A lift carriage runs on plastic sliders in two upright channels. If a limit switch fails, a solid stop in each channel must end the travel, at the top and at the bottom.

- The channel is 30.8 mm wide between its flanges and 20 mm deep.
- The slider is 30 mm thick, with 0.4 mm of play to each flange. It reaches to 0.5 mm from the channel's floor and past its mouth; its outer corners are rounded by 2 mm.
- The rear flange has two 5.5 mm holes, 16 mm apart along the channel and 9 mm from its floor. They are reached only from behind, through 16.6 mm of mast, flange and washer.
- The slider must stop 15 mm from the midpoint of the holes.
- The drive and the carriage's weight can push with 2,700 N together, and one stop may have to take all of it.
- Dry indoor use; 800 a year.

Flat bar of 25 × 16 mm fits this channel almost as it comes, so the block is a 30 mm length sawn from it. The 16 mm side leaves 1 mm to the channel's floor. The 25 mm side fills most of the width and leaves room to slip the block in.

The slider is plastic, so the contact area matters. It meets 24.6 × 14.5 mm, and 2,700 N makes 8 MPa there, which it can bear.

Both holes are tapped M5 right through, because the screws come from behind and a nut inside the channel couldn't be held. A 30 mm screw enters the block by 13 mm. Two screws keep the block from turning and share the push at about 95 MPa in shear. The block is the same at both ends, so one piece serves all four places. Plated S235 is enough for a stop that is seldom touched.

The model, in FreeCAD:

```python
"""Limit block."""

import FreeCAD as App
import Part
from FreeCAD import Vector

FRONT = Vector(-1, 0, 0)
SIDES = (-1, 1)  # below and above the block's middle
LIMIT_BLOCK_L, LIMIT_BLOCK_T, LIMIT_BLOCK_W, LIMIT_SCREW_PITCH = 30, 25, 16, 16

block = Part.makeBox(
    LIMIT_BLOCK_T, LIMIT_BLOCK_W, LIMIT_BLOCK_L,
    Vector(-LIMIT_BLOCK_T, -LIMIT_BLOCK_W / 2, -LIMIT_BLOCK_L / 2),
)
holes = [
    Part.makeCylinder(5 / 2, LIMIT_BLOCK_T, Vector(0, 0, s * LIMIT_SCREW_PITCH / 2), FRONT)
    for s in SIDES
]

result = block.cut(holes)
Part.show(result)
```
